- One of four feet on the end walls of a water-filled dust collector.
- Datum: the workshop floor, and the collector's end wall. The wall is 3 mm stainless sheet and starts 33 mm above the floor.
- Two flat side plates, 3 mm thick, are welded on this part's ends and to the wall. Over both plates the foot may be 140 mm wide.
- It may stand out 120 mm from the wall, and reach 250 mm up it.
- Load: the collector weighs 690 kg with its water. On an uneven floor two feet on a diagonal may carry nearly all of it, 3.4 kN each.
- Standing water and wet sludge.
- 240 a year.

The foot has to bring 3.4 kN from the floor into a thin wall without denting it. Acting midway under the foot, about 52 mm out, that force turns it with 180 N m. The taller the foot, the less it pulls on the wall, so it reaches 230 mm up. Over the 197 mm of wall that it covers, the couple is only about 0.9 kN.

The shoe is one strip of 3 mm stainless, 119 mm wide, laser cut and folded into a box that is open toward the wall. Its base stands out 105 mm. The front rises straight to 95 mm, then leans in to 80 mm at the top. With both side plates the foot is 125 mm wide.

304 stands the wet floor, and welds to the stainless wall without a change of metal. The three folds share one inside radius of 3 mm.

The part in build123d (millimetres):

```python
"""Shoe."""

import math
from build123d import *

TANK_T = 3
SHOE_W = 125
SHOE = ((105, 95), (80, 230))
HERE = (Location(),)
EAST = (1, 0, 0)
BACK = (0, 1, 0)


def facing(origin, z, x=None):
    """A place at origin whose z axis points along z."""
    return Location(Plane(origin, x_dir=x or (BACK if abs(z[0]) > 0.5 else EAST), z_dir=z))


def both(half, middle=0):
    return (middle - half, middle + half)


def rounded_path(points, closed=False):
    """Lines through points (x, y); a third number rounds the corner."""
    corners = [Vector(p[0], p[1]) for p in points]
    edges, ends = [], []
    for k, (corner, p) in enumerate(zip(corners, points)):
        if len(p) > 2 and p[2]:
            a, b = ((other - corner).normalized() for other in (corners[k - 1], corners[(k + 1) % len(corners)]))
            half = math.radians(a.get_angle(b)) / 2
            start, end = (corner + way * (p[2] / math.tan(half)) for way in (a, b))
            edges.append(Edge.make_three_point_arc(start, corner + (a + b).normalized() * (p[2] / math.sin(half) - p[2]), end))
            ends.append((start, end))
        else:
            ends.append((corner, corner))
    pairs = zip(ends, ends[1:] + ends[:1] if closed else ends[1:])
    return edges + [Edge.make_line(a[1], b[0]) for a, b in pairs if (a[1] - b[0]).length > 1e-6]


def outline(*points):
    return Face(Wire(rounded_path(points, closed=True)))


def slab(face, z0, z1, at=HERE, mode=Mode.ADD):
    """Extrudes a face from z0 to z1."""
    for place in at:
        extrude(face.moved(place * Pos(0, 0, z0)), z1 - z0, dir=Plane(place).z_dir, mode=mode)


def section_of(path, t):
    """A folded section: the metal lies left of the path; a third number is a bend's inside radius."""
    corners = [Vector(p[0], p[1]) for p in path]
    lefts = [Vector(a.Y - b.Y, b.X - a.X).normalized() for a, b in zip(corners, corners[1:])]
    near, far = [], []
    for k, (corner, p) in enumerate(zip(corners, path)):
        a, b = lefts[max(k - 1, 0)], lefts[min(k, len(lefts) - 1)]
        r, bend = p[2] if len(p) > 2 else t, a.cross(b).Z
        other = corner + (a + b) * (t / (1 + a.dot(b)))
        near.append((corner.X, corner.Y, (r + t * (bend > 0)) * (abs(bend) > 1e-9)))
        far.append((other.X, other.Y, (r + t * (bend < 0)) * (abs(bend) > 1e-9)))
    return outline(*near, *far[::-1])


def fold(path, t, z0, z1, at=HERE):
    slab(section_of(path, t), z0, z1, at)


ALONG_X = (facing((0, 0, 0), EAST, BACK),)  # sketches in (y, z)
SHOE_PATH = [(0, SHOE[1][1]), (-SHOE[1][0], SHOE[1][1]), (-SHOE[0][0], SHOE[0][1]), (-SHOE[0][0], 0), (0, 0)]

with BuildPart() as shoe:
    fold(SHOE_PATH, TANK_T, *both(SHOE_W / 2 - TANK_T), ALONG_X)

result = shoe.part
```
